- Carries the thrust of a 25 mm air piston to a tool plate. Datum: the plane where the piston bears on the rod; + is toward the tool.
- Behind it: piston and retainer, 7 mm bore, 11.3 long together; the piston takes the first 6.1. An M6 nut, 5.2 high, follows. A 4.5 x 1.5 O-ring seals rod to piston. A wall comes as near as -18.05.
- In front: a 10 H7 bush, 8 long, and a lip seal with wiper for a 10 mm rod.
- The tool plate's back is at +59.6, with a 10 mm pilot 1 deep. An M5 screw enters 8 mm.
- Retracted, the wiper's edge stands at +54.6. A spanner must hold the rod between it and the plate. At a hard stop the edge comes as far as +55.45 for a moment.
- 900 N either way as the tool stops; 2,100 N from the nut; 10 N sideways, 58 beyond the bush.
- Unoiled air. 5,000 a year.

A lip seal on dry air wants a smooth rod that does not rust, also where flats and threads are cut. That points to stainless steel rather than plated bar. 303 turns and taps cleanly; the rod is then ground and polished to 9.96.

The 60.6 mm front length ends on the pilot's floor. The flats are 8 across, which leaves 1.5 round the M5 thread and 3.1 of free flat behind the plate for a thin spanner. They run out in 30 degree ramps, which lift the seal's lip during assembly and end 0.2 outside the wiper at rest. At a hard stop they dip up to 0.65 under its edge, which may then let a little dust past; the sealing lip lies farther in and stays on the round rod.

At the rear, a 6.97 journal centres piston and retainer. The O-ring groove starts 2.1 from the shoulder, well inside the piston. Groove and thread relief are both 4.6 across, the weakest sections: (2,100 + 900) / 16.6 mm² = 180 MPa at most. The M6 stud ends at -17.8, 0.25 short of the wall.

CAD program (CadQuery, mm):

```python
"""Piston rod. The shoulder for the piston is z = 0."""

from math import radians, tan
import cadquery as cq

STROKE = 40
BODY_LENGTH = 79.5
BARREL_LENGTH = 54
CAP_THICK = (BODY_LENGTH - BARREL_LENGTH) / 2
EDGE, FINE_EDGE = 0.3, 0.15  # broken edges and lead-ins
PITCH = {4: 0.7, 5: 0.8, 6: 1.0}
DRILL_POINT = 140
LEAD_ANGLE = 30
SPIGOT_LENGTH = 2.7
GLAND_DEPTH, GLAND_WIDTH = 1.2, 1.9  # 18 to 20 % squeeze, 78 % fill
RECESS_DEPTH = 2
RECESS_FLOOR = CAP_THICK + SPIGOT_LENGTH - RECESS_DEPTH
LAND = 0.8  # beside the seal, and the retainer's flange
SEAL_GROOVE_WIDTH = 2.3
MAGNET_THICK = 2
MAGNET_HUB_LENGTH = MAGNET_THICK + 0.2
SKIRT_LENGTH = MAGNET_THICK + 0.1
SEAT_HEIGHT = 0.6
HUB_LENGTH = 1.6
PISTON_RIM = SKIRT_LENGTH + 2 * LAND + SEAL_GROOVE_WIDTH
PISTON_SEAT = PISTON_RIM + SEAT_HEIGHT
PISTON_LENGTH = PISTON_SEAT + HUB_LENGTH
RETAINER_RIM = MAGNET_HUB_LENGTH + LAND
RETAINER_SEAT = RETAINER_RIM + SEAT_HEIGHT
RETAINER_LENGTH = RETAINER_SEAT + HUB_LENGTH
CUSHION_THICK = (BODY_LENGTH - 2 * RECESS_FLOOR - STROKE - (PISTON_SEAT - SKIRT_LENGTH) - RETAINER_SEAT) / 2
YOKE_GAP = 5.5  # to the front cap, retracted
PILOT_DEPTH = 1  # takes the rod's end
ROD_SCREW = 5
ROD_NOMINAL = 10
ROD_D = ROD_NOMINAL - 0.04
ROD_FLATS, ROD_FLAT_LENGTH = 8, 4.1  # each flat runs out in a 30 degree ramp that lifts the rod seal's lip, and rests outside the wiper
ROD_TAPPED, ROD_DRILLED = 10, 12.5
JOURNAL_NOMINAL = 7  # the piston's seat
JOURNAL_D = JOURNAL_NOMINAL - 0.03
STUD_THREAD, STUD_LENGTH = 6, 6.5
RELIEF_D, RELIEF_WIDTH = 4.6, 1.5
ROD_GLAND_FROM = 2.1
ROD_GLAND_D = JOURNAL_NOMINAL - 2 * GLAND_DEPTH
JOURNAL_LENGTH = PISTON_LENGTH - SKIRT_LENGTH + RETAINER_LENGTH - RELIEF_WIDTH
TAIL_LENGTH = JOURNAL_LENGTH + RELIEF_WIDTH + STUD_LENGTH
YOKE_AT = BODY_LENGTH + YOKE_GAP + STROKE
PISTON_AT = BODY_LENGTH - RECESS_FLOOR - CUSHION_THICK - PISTON_SEAT
SHOULDER_AT = PISTON_AT + PISTON_LENGTH
ROD_LENGTH = YOKE_AT + PILOT_DEPTH - SHOULDER_AT


def core_d(thread):
    return thread - PITCH[thread]


def point_length(d):
    return d / 2 / tan(radians(DRILL_POINT / 2))


def turned(*points):
    """A turned shape from the (radius, z) corners of its half section."""
    return cq.Workplane("XZ").polyline(points).close().revolve(360, (0, 0, 0), (0, 1, 0))


def drilled(d, depth):
    """Half section of a drilled hole that runs down from z = 0."""
    return [(d / 2, -depth), (0, -depth - point_length(d)), (0, 0)]


def tapped_hole(thread, tapped, depth, sink=FINE_EDGE):
    """A countersunk blind thread that runs down from z = 0."""
    r, core = thread / 2, core_d(thread)
    return turned((r + sink, 0), (r, -sink), (r, -tapped), (core / 2, -tapped), *drilled(core, depth))


stud_edge = (STUD_THREAD - RELIEF_D) / 2
rod = turned(
    (0, -TAIL_LENGTH),
    (STUD_THREAD / 2 - stud_edge, -TAIL_LENGTH),
    (STUD_THREAD / 2, -TAIL_LENGTH + stud_edge),
    (STUD_THREAD / 2, STUD_LENGTH - TAIL_LENGTH),
    (RELIEF_D / 2, STUD_LENGTH - TAIL_LENGTH),
    (RELIEF_D / 2, -JOURNAL_LENGTH),
    (JOURNAL_D / 2 - EDGE, -JOURNAL_LENGTH),
    (JOURNAL_D / 2, -JOURNAL_LENGTH + EDGE),
    (JOURNAL_D / 2, -ROD_GLAND_FROM - GLAND_WIDTH),
    (ROD_GLAND_D / 2, -ROD_GLAND_FROM - GLAND_WIDTH),
    (ROD_GLAND_D / 2, -ROD_GLAND_FROM),
    (JOURNAL_D / 2, -ROD_GLAND_FROM),
    (JOURNAL_D / 2, 0),
    (ROD_D / 2, 0),
    (ROD_D / 2, ROD_LENGTH - EDGE),
    (ROD_D / 2 - EDGE, ROD_LENGTH),
    (0, ROD_LENGTH),
)
rod = rod.cut(tapped_hole(ROD_SCREW, ROD_TAPPED, ROD_DRILLED).translate((0, 0, ROD_LENGTH)))

# Spanner flats with their ramps
flat_from, ramp = ROD_LENGTH - ROD_FLAT_LENGTH, (ROD_D - ROD_FLATS / 2) / tan(radians(LEAD_ANGLE))
flat = (
    cq.Workplane("XZ")
    .polyline([(ROD_FLATS / 2, ROD_LENGTH), (ROD_FLATS / 2, flat_from), (ROD_D, flat_from - ramp), (ROD_D, ROD_LENGTH)])
    .close()
    .extrude(ROD_D, both=True)
)
rod = rod.cut(flat).cut(flat.mirror("YZ"))

result = rod
```
